A pupil's finger turns this piece to feed a mini drill press. It turns in 2.2 mm holes in two column walls, whose outer faces are 21 mm either side of the column's midplane, and a collar 4 mm wide with a 2.05 mm bore sits outside each wall. Inside, a hub with a 2.05 mm bore drives the feed; its two M3 set screws bear on this piece 9.8 and 14.8 mm from the midplane, on the finger's side, and come in from behind when the grip points straight ahead. The finger presses with 12 N on a push-on grip whose middle is 44 mm ahead of the axis and 51 mm from the midplane. The grip takes 16 mm of a 2 mm round end. Nothing may reach beyond 70 mm from the midplane. 5,000 a year, at low cost.

One wire can be shaft and handle at once, so I use 2 mm stainless wire with a single 70 degree bend at 4 mm radius. The shaft runs from 27 mm beyond the midplane to the bend at 34.5 mm on the finger's side, and the handle is 53 mm long. This puts the grip where the finger needs it.

Where the wire leaves the wall, 12 N some 30 mm out bends it while 0.53 N m twists it. Together that is about 740 MPa, and somewhat more at the flat described below. Soft wire would stay bent, so it is spring-hard 301.

The set screws would slip on a round wire. A flat 0.3 mm deep and 9 mm long, ground after bending, serves both. Only 20 mm of wire lies between the nearer screw and the bend, so it twists about 5 degrees under full load. The ends are chamfered 0.4 mm to enter the collar and the grip.

The model, in OpenSCAD:

```openscad
// Lever. The shaft lies along y; the handle splays out towards -x.

$fn = 96;

PLY = 3;  // plywood of the column walls, and of the feed arm between them
COLUMN_W = 42;
ROD_D = 2;
ROD_CHAMFER = 0.4;
LEVER_FAR = 27;
LEVER_NEAR = 34.5;
LEVER_LEG = 53;
LEVER_BEND = 70;
LEVER_R = 4;
LEVER_PLAY = 0.2;  // between a wall and each collar, or the hub
HUB_L = COLUMN_W / 2 - PLY - LEVER_PLAY - PLY / 2;  // from the feed arm to the near wall
HUB_SCREWS = [HUB_L - 3, HUB_L - 8];  // close to the handle, so that little of the wire twists
HUB_FLAT = 0.7;  // from the wire's axis to the flat for the hub's set screws
HUB_FLAT_L = 9;
HUB_FLAT_Y = -PLY / 2 - (HUB_SCREWS[0] + HUB_SCREWS[1]) / 2;

eps = 0.01;
bend_leg = LEVER_R * tan(LEVER_BEND / 2);  // from the corner to where the bend starts
bend_y = bend_leg - LEVER_NEAR;

// Straight rod towards -y, chamfered at its far end; it starts eps inside the bend
module rod(length) {
    r = ROD_D / 2;
    rotate([90, 0, 0])
        rotate_extrude()
            polygon([
                [0, -eps],
                [r, -eps],
                [r, length - ROD_CHAMFER],
                [r - ROD_CHAMFER, length],
                [0, length]
            ]);
}

module wire() {
    // shaft
    translate([0, bend_y, 0])
        mirror([0, 1, 0])
            rod(LEVER_FAR - bend_y);

    // bend and handle
    translate([-LEVER_R, bend_y, 0])
        rotate([0, 0, -LEVER_BEND]) {
            rotate_extrude(angle = LEVER_BEND)
                translate([LEVER_R, 0])
                    circle(d = ROD_D);
            translate([LEVER_R, 0, 0])
                rod(LEVER_LEG - bend_leg);
        }
}

difference() {
    wire();
    translate([HUB_FLAT, HUB_FLAT_Y - HUB_FLAT_L / 2, -ROD_D / 2])
        cube([ROD_D, HUB_FLAT_L, ROD_D]);
}
```
